Indoor power duct sections slide together end to end. This part is fixed to one section's right rail and runs into the rail before it. With one end unhung it carries (100 + 200) / 4 = 75 N.

y is 0 at its own rail's near end, positive along that rail; x starts at the duct's middle, z at the rails' feet. The other rail ends at y -20. Both have a recess 66 mm high from z 8, with 3 mm corners, a web face at x 57.5 and an upper edge out to x 71.

Its own rail has 4.1 mm holes at y 30 and 75, z 20 and 62. On the other stand 8 mm bushes at y -30, z 20, 41 and 62, with 2.2 mm under their flanges; only the middle one comes out. A joint nut fills y -90 to -50, z 23 to 53. 2,000 a year.

To slide in the recess, the tie is a channel 65.2 mm high, which leaves 0.8 mm. It is turret-punched and folded from 1.5 mm galvanised steel DX51D. Bosses of 0.5 mm under the rivets hold it off its own rail, so it also runs 0.5 mm clear of the other one and 0.2 mm under the bushes' flanges.

Two slots, 9 mm wide and open in front, pass the fixed bushes; their ends stop a push after 0.2 mm. The middle bush goes through a closed 9 mm hole and locks the sections. On one bush 75 N is only 75 / (8 × 1.5) = 6 MPa.

The web stops at least 2 mm short of the joint nut. Above it the top flange runs on to y -76, with a lip 0.4 mm outside the rail's edge as a guide. Flared slots and chamfered tips lead the tie in. The foot ends at y -20, where the other rail begins. The top flange also has a pressed bridge.

The part in FreeCAD (millimetres):

```python
"""Right tie. Here y is 0 at 20 mm along its own rail, and z is 0 at 8 mm below the rails' feet: add 20 to y and take 8 from z to get the figures above."""

import FreeCAD as App
import Part
from FreeCAD import Vector
from math import radians, tan

SHEET = 1.5
BEND_R = 1.5
BEND_OUT = BEND_R + SHEET
LENGTH = 288  # to the far end
WIDTH = 142
HEIGHT = 82
FOOT_Z = 8  # of the rails
TOP_Z = FOOT_Z + HEIGHT
WEB_X = 56  # inner face of the rails' webs
WEB_OUT = WEB_X + SHEET
RAIL_START = -20
SHEAR_GAP = 0.05  # beside a lanced tab or bridge
JOINT_Y = 238
JOINT_REACH = 90  # from y = 0 back to the middle of the joint nut
SECTION_PITCH = JOINT_Y + JOINT_REACH
ROLL_H = 8  # the hollow edges
HOOK_W = 4
BRIDGE_H = 2
RIVET_ZS = (FOOT_Z + 20, TOP_Z - 20)
TIE_RIVET_YS = (10, 55)
RIVET_HOLE = 4.1
STUD_Y = 278
BUSH_D = 8
STOP_AT = (STUD_Y, sum(RIVET_ZS) / 2)
TIE_PLAY = 0.4  # in the rails' recess
TIE_Z = (FOOT_Z + ROLL_H + TIE_PLAY, TOP_Z - ROLL_H - TIE_PLAY)
TIE_END = 68
TIE_FOOT, TIE_LIP = 4, 4
BOSS_D, BOSS_H = 11, 0.5  # under the rivets; they give the ties side play on the rails of the section before
TIE_X = WEB_OUT + BOSS_H
TIE_FLAT_X = (TIE_X + BEND_OUT, WIDTH / 2 + TIE_PLAY - BEND_R)
TIE = ((TIE_FLAT_X[0] + TIE_FOOT, TIE_Z[0] + SHEET / 2), 180, SHEET, [
    TIE_FOOT, (-90, BEND_R), TIE_Z[1] - TIE_Z[0] - 2 * BEND_OUT, (-90, BEND_R), TIE_FLAT_X[1] - TIE_FLAT_X[0], (90, BEND_R), TIE_LIP])
TIE_LIP_END, TIE_LIP_TOP = RAIL_START - 1, TIE_Z[1] + BEND_R + TIE_LIP
LIP_LEAD_L, LIP_LEAD_H = 6, 3
TIE_HEEL = (LENGTH - SECTION_PITCH, TIE_Z[0] + BEND_OUT)  # the foot ends at the rails of the section before
TIE_TOE, TIE_NOSE = -60, -68  # the web is cut back for the joint nut
TIE_SLOT_L, TIE_SLOT_W, TIE_SLOT_Y = 25, 9, STUD_Y - SECTION_PITCH  # open slots, for the two fixed bushes
TIE_END_PLAY = 0.2  # until the slots' ends stop a push
TIE_SLOTS = [(TIE_SLOT_Y + TIE_END_PLAY + (BUSH_D - TIE_SLOT_L) / 2, z) for z in RIVET_ZS]
TIE_EYE_D, TIE_EYE = 9, (TIE_SLOT_Y, STOP_AT[1])  # round the middle bush: it stops a pull after 0.5
TIE_LEAD, TIE_CHAMFER = 2, 3  # flare of their mouths, and lead-in at the web's tip
TIE_THROAT = RIVET_ZS[1] + TIE_SLOT_W / 2  # this edge rides on the upper bush
RIGHT_TIE_TIP, RIGHT_WEB_TIP, RIGHT_TIP_X, RIGHT_TIP_CHAMFER = -96, -85, 62, 2
RIGHT_BRIDGE_L, RIGHT_BRIDGE_AT = 24, (66, -55)


def sheet_section(y, sheet):
    """The section of a folded sheet."""
    (x, z), heading, thickness, folds = sheet

    def turn(vector, angle):
        return App.Rotation(Vector(0, -1, 0), angle).multVec(vector)

    here, way = Vector(x, y, z), turn(Vector(1, 0, 0), heading)
    left, sides = turn(way, 90), (thickness / 2, -thickness / 2)
    start = Part.LineSegment(*[here + left * side for side in sides]).toShape()
    edges = ([], [])  # along each side of the sheet
    for fold in folds:
        if isinstance(fold, tuple):
            angle, radius = fold
            centre = here + left * ((radius + thickness / 2) * (1 if angle > 0 else -1))
            for side, row in zip(sides, edges):
                spoke = here + left * side - centre
                row.append(Part.Arc(*[centre + turn(spoke, angle * part) for part in (0, 0.5, 1)]).toShape())
            here, way, left = centre + turn(here - centre, angle), turn(way, angle), turn(left, angle)
        else:
            for side, row in zip(sides, edges):
                row.append(Part.LineSegment(here + left * side, here + left * side + way * fold).toShape())
            here = here + way * fold
    end = Part.LineSegment(*[here + left * side for side in sides]).toShape()
    return Part.Face(Part.Wire([start] + edges[0] + [end] + edges[1][::-1]))


def outline(corners):
    """A polygon, its corners counter-clockwise."""
    points = [Vector(*corner) for corner in corners]
    return Part.Face(Part.makePolygon(points + points[:1]))


def about(middle, size):
    return middle - size / 2, middle + size / 2


def rivet_places(ys):
    return [(y, z) for y in ys for z in RIVET_ZS]


def bridge_section(x, y, top, length):
    """A strap, cut along both sides and pressed down on ramps of 45 degrees."""
    (y0, y1), lean = about(y, length), SHEET / 2 * tan(radians(22.5))
    low = top - BRIDGE_H
    return outline([(x, v, w) for v, w in [
        (y0 - SHEET, top), (y0 - SHEET, top - SHEET), (y0 - lean, top - SHEET), (y0 + BRIDGE_H - lean, low - SHEET),
        (y1 - BRIDGE_H + lean, low - SHEET), (y1 + lean, top - SHEET), (y1 + SHEET, top - SHEET), (y1 + SHEET, top),
        (y1 - lean, top), (y1 - BRIDGE_H - lean, low), (y0 + BRIDGE_H + lean, low), (y0 + lean, top)]])


def emboss(x, y, z, diameter, height):
    """The cone that a round emboss raises on the plane; the same cone is missing one thickness lower."""
    return Part.makeCone(diameter / 2 + height, diameter / 2, height, Vector(x, y, z), Vector(-1, 0, 0))


def slot(y, z, length, width):
    """A slot along y, through the whole width."""
    (y0, y1), (z0, z1) = about(y, length - width), about(z, width)
    wire = Part.Wire([
        Part.LineSegment(Vector(0, y0, z0), Vector(0, y1, z0)).toShape(),
        Part.Arc(Vector(0, y1, z0), Vector(0, y1 + width / 2, z), Vector(0, y1, z1)).toShape(),
        Part.LineSegment(Vector(0, y1, z1), Vector(0, y0, z1)).toShape(),
        Part.Arc(Vector(0, y0, z1), Vector(0, y0 - width / 2, z), Vector(0, y0, z0)).toShape()])
    return Part.Face(wire).extrude(Vector(WIDTH, 0, 0))


def hole(y, z, diameter):
    return Part.makeCylinder(diameter / 2, WIDTH, Vector(0, y, z), Vector(1, 0, 0))


def tie_front(web_tip):
    """The web's front edge in y and z, from the heel up: the flared mouths of both slots, and the chamfered tip."""
    (low, high), sill = about(RIVET_ZS[0], TIE_SLOT_W), TIE_THROAT - TIE_SLOT_W
    run = 1.5 * TIE_LEAD
    return [TIE_HEEL, (TIE_TOE, TIE_HEEL[1]), (TIE_TOE, low - TIE_LEAD), (TIE_TOE + run, low), (TIE_TOE + run, high), (TIE_TOE, high + TIE_LEAD),
            (TIE_NOSE, sill - TIE_LEAD), (TIE_NOSE + run, sill), (TIE_NOSE + run, TIE_THROAT), (web_tip + TIE_CHAMFER, TIE_THROAT), (web_tip, TIE_THROAT + TIE_CHAMFER)]


def tie_blank(tip, web_tip):
    """The lipped channel with its bosses, holes and slots, before the tip is narrowed and the bridge pressed."""
    front, beyond = tie_front(web_tip), tip - SHEET
    tie = sheet_section(TIE_END, TIE).extrude(Vector(0, tip - TIE_END, 0))
    tie = tie.cut(Part.makeBox(WIDTH - TIE_FLAT_X[1], TIE_END - TIE_LIP_END, TOP_Z, Vector(TIE_FLAT_X[1], TIE_LIP_END, 0)))
    for y, z in rivet_places(TIE_RIVET_YS):
        tie = tie.fuse(emboss(TIE_X, y, z, BOSS_D, BOSS_H))
        tie = tie.cut(emboss(TIE_X + SHEET, y, z, BOSS_D, BOSS_H))
    profiles = [
        [(beyond, 0), (TIE_HEEL[0], 0), *front, (beyond, front[-1][1])],
        [(tip, TIE_LIP_TOP), (tip, TIE_LIP_TOP - LIP_LEAD_H), (tip + LIP_LEAD_L, TIE_LIP_TOP)]]
    cutters = [outline([(0, y, z) for y, z in profile]).extrude(Vector(WIDTH, 0, 0)) for profile in profiles]
    cutters += [hole(y, z, RIVET_HOLE) for y, z in rivet_places(TIE_RIVET_YS)]
    cutters += [slot(y, z, TIE_SLOT_L, TIE_SLOT_W) for y, z in TIE_SLOTS]
    cutters.append(hole(*TIE_EYE, TIE_EYE_D))
    for cutter in cutters:
        tie = tie.cut(cutter)
    return tie.removeSplitter()


flange = TIE_Z[1] - SHEET
tie = tie_blank(RIGHT_TIE_TIP, RIGHT_WEB_TIP)

# the tip is narrower, with a chamfered corner
tie = tie.cut(outline([
    (0, RIGHT_TIE_TIP, 0), (RIGHT_TIP_X + RIGHT_TIP_CHAMFER, RIGHT_TIE_TIP, 0), (RIGHT_TIP_X, RIGHT_TIE_TIP + RIGHT_TIP_CHAMFER, 0),
    (RIGHT_TIP_X, RIGHT_WEB_TIP, 0), (0, RIGHT_WEB_TIP, 0)]).extrude(Vector(0, 0, TOP_Z)))

bridge_x, bridge_y = RIGHT_BRIDGE_AT
tie = tie.cut(Part.makeBox(HOOK_W, RIGHT_BRIDGE_L, SHEET, Vector(bridge_x - HOOK_W / 2, bridge_y - RIGHT_BRIDGE_L / 2, flange)))
bridge_w = HOOK_W - 2 * SHEAR_GAP
bridge = bridge_section(bridge_x - bridge_w / 2, bridge_y, TIE_Z[1], RIGHT_BRIDGE_L).extrude(Vector(bridge_w, 0, 0))

result = tie.fuse(bridge).removeSplitter()
Part.show(result)
```
